- Inside a robot's elbow and wrist, it ties a harness far from the bend joint, so that a long free length shares the twist.
- Need: 800 a year, one form for both joints.
- Datum: the fixing screw's centre on the rear face of the joint's drive.
- Screw: M4 at the elbow, M3 at the wrist. The drive's edge is 7 mm outward from it at the elbow and 5.5 mm at the wrist; beyond that edge the space is free downward.
- Tie point: 38 mm outward from the screw and 28 mm below the face.
- Cable tie: 4.8 mm wide.
- Load: 5 N at the tie, in any direction.
- Closed in, slightly greasy.

The tie point lies out beyond the drive and below its face, so one bend is enough. The foot runs flat to 8 mm, past the drive's edge at both joints, and then a straight tongue drops at 45°. It is 46 mm long, with the tie's notches 40 mm along it.

I cut it by laser from 1.5 mm DC01, 9 mm wide, bend it once and zinc plate it. The notches are 5 mm long and 1.5 deep on each edge. With 5 N square to the tongue's flat side, the worst direction, the foot sees 5 × 45 / 3.4 = 66 MPa beside the screw head, and the tip hardly moves.

One 4.5 mm hole serves both screws and keeps it to a single part. The price is paid at the wrist, where the 5.5 mm head of the M3 alone would bear on a ring only 0.5 mm wide. The screw has (4.5 - 3) / 2 = 0.75 mm of play to each side there, so its head could miss the hole's edge on one side, sink in and work loose. The M3 therefore gets a washer under its head, 9 mm wide and 0.8 mm thick (ISO 7093), which reaches at least 1.4 mm past the hole's edge wherever the screw stands. The washer lifts the M3x50 by 0.8 mm, which leaves it 5.2 mm of thread in the drive, 1.7 times its diameter.

The part in CadQuery (millimetres):

```python
"""Harness bracket. A tongue that holds the harness far down in a link's tail, so that the bend joint has a long stretch to twist"""

import cadquery as cq

def grid(xs, ys):
    return [(x, y) for x in xs for y in ys]


CLEARANCE = {2.5: 2.9, 3: 3.4, 4: 4.5, 5: 5.5, 6: 6.6, 8: 9}
CLAMP_W = 9
CLAMP_T = 1.5
TIE_NOTCH, BRACKET_FOOT, BRACKET_ANGLE, BRACKET_TIE, BRACKET_L = (5, 3), 8, 45, 40, 46
BRACKET_SLOPE = cq.Location((BRACKET_FOOT, 0, -CLAMP_T), (0, BRACKET_ANGLE, 0)) * cq.Location((0, 0, 2 * CLAMP_T))

t, start = CLAMP_T, -CLAMP_W / 2
knee, tip, tip_under, knee_under = ((BRACKET_SLOPE * cq.Location((x, 0, z))).toTuple()[0][::2]
                                    for x, z in ((0, 0), (BRACKET_L, 0), (BRACKET_L, -t), (0, -t)))
bracket = (
    cq.Workplane("XZ")
    .moveTo(start, 0)
    .lineTo(start, t)
    .lineTo(BRACKET_FOOT, t)
    .tangentArcPoint(knee, relative=False)
    .lineTo(*tip)
    .lineTo(*tip_under)
    .lineTo(*knee_under)
    .tangentArcPoint((BRACKET_FOOT, 0), relative=False)
    .close()
    .extrude(CLAMP_W / 2, both=True)
)
# for M4 at the elbow, and for M3 with a 9 mm washer at the wrist
bracket = bracket.cut(cq.Workplane("XY").circle(CLEARANCE[4] / 2).extrude(t))
bracket = bracket.cut(
    cq.Workplane(cq.Plane(BRACKET_SLOPE))
    .pushPoints(grid((BRACKET_TIE,), (-CLAMP_W / 2, CLAMP_W / 2)))
    .rect(*TIE_NOTCH)
    .extrude(-t)
)

result = bracket
```
